Please design the sheet for the stator's outer ring, which closes the magnetic path round twelve teeth. A stack is 29 mm, 58 sheets, and the year's need is 2.9 million.

Datum is the shaft axis. Outside is an aluminium frame with a 55 H7 bore, into which the stack is shrunk. Inside come twelve teeth, 4.2 mm wide, at 15° and every 30° from there, ending at radius 25.1 mm; the ring is heated to 150 °C to take them and must grip them when cold. Between the teeth, flat-backed coil formers reach out to 24.2 mm from the axis, measured square to each tooth's end, and 0.08 mm of paper lies behind them.

A 2 mm pin in the frame, parallel to y at x = 7 mm with its tip at y = 25.6 mm, must stop the ring from turning when the frame is hot. Torque peaks at 1.91 N m.

Half of each tooth's flux turns either way into the ring, so the ring needs at least 2.1 mm of steel everywhere between teeth. With an inside of twelve flats, 24.35 mm from the axis, its narrowest place between them is 2.3 mm, at the corners. The flats follow the backs of the coil formers and leave 0.15 mm for the paper.

Each tooth enters a notch 4.3 mm wide, with its floor at 25.08 mm. That is 0.02 mm tight; at 150 °C the radius grows by about 0.04 mm, so the teeth drop in.

The outside is 55.08 mm, for the shrink fit. The keyway is 2.1 mm wide and lies behind a tooth, where the flux parts and the steel can best be spared.

The sheet is 0.5 mm M400-50A, stamped, with its punched corners rounded to 0.25 mm.

The part in CadQuery (millimetres):

```python
"""Yoke lamination"""

import math
import cadquery as cq

STATOR_D = 55
DOWEL_WAY = 2.1
KEY_PIN_X = 7
KEY_PIN_TIP = 25.6
SLOTS, FIRST_TOOTH = 12, 105
SHEET_T = 0.5
SHEET_R = 0.25
SHRINK = 0.08
TOOTH_W, TOOTH_END, TOOTH_PRESS, NOTCH_PLAY = 4.2, 25.1, 0.02, 0.05
YOKE_INSIDE, YOKE_KEYWAY = 24.35, KEY_PIN_TIP - 0.2


def polar(r, angle):
    return r * math.cos(math.radians(angle)), r * math.sin(math.radians(angle))


def turned(point, angle):
    c, s = polar(1, angle)
    return point[0] * c - point[1] * s, point[0] * s + point[1] * c


def lean(depth, angle):
    return depth * math.tan(math.radians(angle))


TOOTH_ANGLES = [FIRST_TOOTH + 360 / SLOTS * k for k in range(SLOTS)]
HALF_NOTCH = [(YOKE_INSIDE, TOOTH_W / 2 + NOTCH_PLAY), (TOOTH_END - TOOTH_PRESS, TOOTH_W / 2 + NOTCH_PLAY)]
YOKE = [turned(p, a) for a in TOOTH_ANGLES for p in [(YOKE_INSIDE, -lean(YOKE_INSIDE, 180 / SLOTS))] + [(u, -v) for u, v in HALF_NOTCH] + HALF_NOTCH[::-1]]
KEYWAY = [(KEY_PIN_X + side * DOWEL_WAY / 2, y) for side, y in ((-1, YOKE_KEYWAY), (1, YOKE_KEYWAY), (1, STATOR_D / 2), (-1, STATOR_D / 2))]  # behind a tooth, where the flux parts


def punched(points):
    shape = cq.Sketch().polygon(points + points[:1]).vertices().fillet(SHEET_R)
    return cq.Workplane("XY").placeSketch(shape).extrude(SHEET_T)


sheet = (
    cq.Workplane("XY")
    .circle((STATOR_D + SHRINK) / 2)
    .extrude(SHEET_T)
    .cut(punched(YOKE))
    .cut(punched(KEYWAY))
)

result = sheet
```
